Four of these sit around a copper track, 100 mm in diameter and turning at up to 0.5 rpm, and each takes 250 A of welding current from it. Each guides a bought carbon brush of nominal 42 by 36 mm section with 11 mm corner radii, 36 mm long, pressed inward by a spring that needs 28 mm behind it. Two pigtails of 25 mm² leave the back of the brush and end in lugs for M8 screws. The holder hangs under a flat copper plate, on two M8 threads 89 mm from the track's axis and 31 mm either side of the brush's centre line. Grinding dust is about, and brushes are changed from below. 240 a year.

The holder is both a guide and a conductor: current comes through the pigtails to its screws and passes into the plate through its top face. Plastic would guide the brush but leave all the current to the screws. Brass conducts, does not rust against copper and mills quickly, so I cut each from a C360 bar, 70 by 80 by 50 mm.

Its front stands 4 mm from the track. The pocket is 60 mm deep, which holds the brush and 28 mm of spring and leaves a 10 mm back wall for the spring to push on. The pocket's 11 mm corners match the brush and let a stout cutter reach the bottom.

A 16 mm hole through the back lets both pigtails out. The two 9 mm screw holes run the full 50 mm height beside the pocket, with 5.5 mm of brass between, so the screws clamp lugs, holder and plate together.

CAD program (build123d, mm):

```python
"""Brush holder. The origin is the middle of its front face, 54 mm from the track's axis; x points away from the track, z up to the plate."""

from build123d import *

BASE = (Align.CENTER, Align.CENTER, Align.MIN)
CLEAR = {4: 4.5, 5: 5.5, 6: 6.6, 8: 9, 10: 11, 12: 13.5, 16: 17.5, 20: 22}


def grid(xs, ys):
    return [(x, y) for x in xs for y in ys]


HOLDER = (70, 80, 50)
HOLDER_POCKET = (42, 36, 11)
HOLDER_DEEP = 60
HOLDER_SCREWS = grid([35], [-31, 31])
PIGTAIL_HOLE = 16


def bores(places, d, z0, z1):
    with Locations(*[(x, y, z0) for x, y in places]):
        Cylinder(d / 2, z1 - z0, align=BASE, mode=Mode.SUBTRACT)


def facing(origin, way, x=None):
    return Plane(origin, x_dir=x, z_dir=way).location


with BuildPart() as holder:
    Box(*HOLDER, align=(Align.MIN, Align.CENTER, Align.CENTER))
    with BuildSketch(Plane.YZ):
        RectangleRounded(*HOLDER_POCKET)
    extrude(amount=HOLDER_DEEP, mode=Mode.SUBTRACT)
    with Locations(facing((0, 0, 0), (1, 0, 0))):
        Cylinder(PIGTAIL_HOLE / 2, HOLDER[0], align=BASE, mode=Mode.SUBTRACT)
    bores(HOLDER_SCREWS, CLEAR[8], -HOLDER[2] / 2, HOLDER[2] / 2)

result = holder.part
```
